Two rocket throttle valves must turn together through 90°, in opposite directions and by equal angles. Each needs a gear on its stem, two a year. The axes are 140 mm apart, and an 18-tooth pinion, module 2, 20°, 16 wide, drives one gear from 88 mm away with 40 N m at the gear, 100 at peak. Heights are from the top of the mounting plate. A bronze bush, 30 bore, runs from 16 below to 2 above, with a 42 mm flange on top. The valve's 11 mm square stem comes up through it to 29, and on one of the axes a position sensor hangs at 33. The stem's square has slight play, which would upset the fuel mixture. It works outdoors, near cryogenic pipes.

The pinion distance gives the tooth count: 88 = (18 + z) x 2 / 2, so z = 70. Two such wheels then mesh at exactly 140 mm. Hobbing suits a pair of accurate gears without special tooling.

At 100 N m the tooth force is 100 / 0.07 = 1.43 kN. On a 16 mm face that bends the teeth at about 105 MPa, easy for heat-treated 42CrMo4. Nickel plating keeps off rust.

Below the teeth an 18 mm long journal of 29.9 mm runs in the bush, so the bush and not the valve stem takes the gears' side force. The slightly small diameter keeps it free in the cold. Above is a 30 mm boss, 14 high, whose top stays just under the sensor. Two M6 set screws at right angles in the boss press on two faces of the stem and take the play out of the broached 11 mm square.

The model, in CadQuery:

```python
"""Throttle wheel. Its journal runs in a bush in the mounting plate; two set screws take the play out of the valve's square.
z = 0 is the underside of the teeth, 2.1 above the plate's top: 0.1 clear of the bush's flange."""

from math import acos, cos, degrees, pi, radians, sin, tan
import cadquery as cq

MODULE = 2
WHEEL_TEETH = 70
GEAR_W = 16
BACKLASH = 0.06
SQUARE = 11
WHEEL_HUB, WHEEL_JOURNAL, WHEEL_BOSS, SET_SCREW_Z = 30, 18, 14, 23


def polar(radius, angle):
    return radius * cos(radians(angle)), radius * sin(radians(angle))


def gear_outline(teeth):
    """Involute teeth of 20 degrees, one of them on +x."""
    pitch = MODULE * teeth / 2
    base, tip, root = pitch * cos(radians(20)), pitch + MODULE, pitch - 1.25 * MODULE

    def involute(radius):
        return tan(acos(base / radius)) - acos(base / radius)

    def half_tooth(radius):
        return degrees((pi * MODULE / 2 - BACKLASH) / (2 * pitch) + involute(pitch) - involute(radius))

    flank = (root + tip) / 2
    outline = cq.Workplane("XY").moveTo(*polar(root, -half_tooth(root)))
    for k in range(teeth):
        middle = 360 * k / teeth
        outline = (
            outline
            .threePointArc(polar(flank, middle - half_tooth(flank)), polar(tip, middle - half_tooth(tip)))
            .threePointArc(polar(tip, middle), polar(tip, middle + half_tooth(tip)))
            .threePointArc(polar(flank, middle + half_tooth(flank)), polar(root, middle + half_tooth(root)))
            .threePointArc(polar(root, middle + 180 / teeth), polar(root, middle + 360 / teeth - half_tooth(root)))
        )
    return outline.close()


WHEEL_FIT = WHEEL_HUB / 2 - 0.05  # runs free in its bush once that is pressed in, and in the cold

hub = (
    cq.Workplane("XZ")
    .polyline([(0, -WHEEL_JOURNAL), (WHEEL_FIT - 0.5, -WHEEL_JOURNAL), (WHEEL_FIT, 0.5 - WHEEL_JOURNAL), (WHEEL_FIT, 0),
               (WHEEL_HUB / 2, GEAR_W), (WHEEL_HUB / 2, GEAR_W + WHEEL_BOSS), (0, GEAR_W + WHEEL_BOSS)])
    .close()
    .revolve(360, (0, 0, 0), (0, 1, 0))
)
set_screw = cq.Workplane("YZ", origin=(0, 0, SET_SCREW_Z)).circle(6 / 2).extrude(WHEEL_HUB / 2)

result = (
    gear_outline(WHEEL_TEETH)
    .extrude(GEAR_W)
    .union(hub)
    .cut(cq.Workplane("XY").box(SQUARE, SQUARE, 4 * GEAR_W))
    .cut(set_screw)
    .cut(set_screw.rotate((0, 0, 0), (0, 0, 1), 90))
)
```
